If a stain bath overflows or a hose comes off inside a gel analyser, the liquid must stay away from the electronics. This part catches it and leads it to a drain.

- Datum, mm: x=0 middle, y=0 instrument front, z=0 bench.
- Lies on the base pan's floor, z=26.5. M4 screws come up through the pan at x=-135, y=100 and 290.
- Catch liquid from the tank's overflow (x=-67, y=52.5), the dryer's drain (x=-110, y=110), and pumps and hoses over x -120 to 28, y 235 to 345.
- Hold at least one bath, 95 ml, with the drain blocked.
- Drain fitting: M8, thread 5 long, from below at x=-44, y=325.
- A polypropylene splash wall, 4 thick, stands on it at x 44 to 48, y 236 to 351.
- Room: x -144 to 51, y 3 to 352, up to z=39.
- Meets 5% acetic acid and bleach.
- 150 a year.

There is only 12.5 mm of height, so the tray has to be wide and shallow. It is milled from polypropylene, which withstands the acid and bleach and can be welded to the splash wall. At 150 a year that avoids a mould.

The tray is 190 x 311 x 12 mm. Its pocket of 169 x 303 mm, 4 mm deep at the front and 7 mm at the back, holds about 290 ml, three baths. Corners of 12 mm radius let a large cutter clear it and are easy to wipe.

Round the drain the floor is 5 mm thick, the length of the drain's thread, so the fitting ends flush and doesn't dam the liquid. The floor falls 3 mm toward it: it is 8 mm thick at the front, slopes to 5 mm at y=315 and is level from there back. Water on polypropylene stands about 4 mm deep before it spreads, and one bath would cover a level pocket only 1.9 mm deep, so it could stay in a puddle under the tank and never reach the drain. On the slope, a bath standing 4 mm deep takes up 140 mm of the pocket's length, over which the floor falls 1.5 mm. The puddle's edges can hold back a difference in level of only about 1 mm, so it runs to the drain. Smaller spills and the last of a bath can stay on the slope or round the drain, and have to be wiped up.

The left rim is 14 mm wide and takes both screws. Their holes lie outside the pocket, so the liquid in it can't leak through them. The right rim is 7 mm wide, with a step 4 mm wide and 2 mm deep along its outer edge that locates the splash wall.

CAD program (build123d, mm):

```python
"""Drip tray. It lies under tank, overflow, dryer, pumps and hoses, and drains out through the plinth."""

from build123d import *

FOOT_H = 25
SKIN = 1.5
FLOOR_Z = FOOT_H + SKIN
TRAY_X = (-142, 48)
TRAY_Y = (40, 351)
TRAY_H = 12
TRAY_FLOOR = 5  # round the drain
TRAY_FALL = 3  # of the floor, from the front
FALL_END_Y = 315  # the floor is level from here back
TRAY_RIM = 7
TRAY_STEP = 2
DRAIN_D = 8
TANK_COVER = 4
X, Y, Z = Vector(1, 0, 0), Vector(0, 1, 0), Vector(0, 0, 1)
CUT = Mode.SUBTRACT


def at(x, y, z, out=Z, along=None):
    """A place whose z axis points out."""
    return Plane((x, y, z), x_dir=along or (Y if out.X else X), z_dir=out).location


def rect(x0, x1, y0, y1, r=0):
    return [(x0, y0, r), (x1, y0, r), (x1, y1, r), (x0, y1, r)]


def pad(outline, z0, z1, plane=Plane.XY, mode=Mode.ADD):
    """Sketches an outline of corners (x, y) or (x, y, radius), and extrudes it from z0 to z1 above the plane."""
    with BuildSketch(plane.offset(z0)) as sketch:
        Polygon(*[p[:2] for p in outline], align=None)
        for x, y, r in [p for p in outline if p[2:] and p[2]]:
            fillet(sketch.vertices().sort_by_distance((x, y, 0))[0], r)
    extrude(sketch.sketch, z1 - z0, dir=plane.z_dir, mode=mode)


def boss(d, z0, z1, places=(Location(),), mode=Mode.ADD):
    with Locations(*on_each(places, Pos(0, 0, (z0 + z1) / 2))):
        Cylinder(d / 2, z1 - z0, mode=mode)


def on_each(places, shift):
    return [p * shift for p in places]


def bore(d, places, depth=10):
    boss(d, -depth, 0, places, CUT)


DRAIN = at(-44, 325, FLOOR_Z, -Z)
TRAY_SCREWS = [at(TRAY_X[0] + TRAY_RIM, y, FOOT_H, -Z) for y in (100, 290)]

with BuildPart() as tray:
    pad(rect(*TRAY_X, *TRAY_Y), FLOOR_Z, FLOOR_Z + TRAY_H)
    pad(rect(TRAY_X[0] + 2 * TRAY_RIM, TRAY_X[1] - TRAY_RIM, TRAY_Y[0] + 4, TRAY_Y[1] - 4, 12), FLOOR_Z + TRAY_FLOOR, FLOOR_Z + TRAY_H, mode=CUT)
    slope = [(TRAY_Y[0], FLOOR_Z), (FALL_END_Y, FLOOR_Z), (FALL_END_Y, FLOOR_Z + TRAY_FLOOR), (TRAY_Y[0], FLOOR_Z + TRAY_FLOOR + TRAY_FALL)]
    pad(slope, *TRAY_X, Plane.YZ)  # leads a bath to the drain
    pad(rect(TRAY_X[1] - TANK_COVER, TRAY_X[1], *TRAY_Y), FLOOR_Z + TRAY_H - TRAY_STEP, FLOOR_Z + TRAY_H, mode=CUT)
    bore(DRAIN_D, [DRAIN])
    bore(4, TRAY_SCREWS, SKIN + TRAY_H)

result = tray.part
```
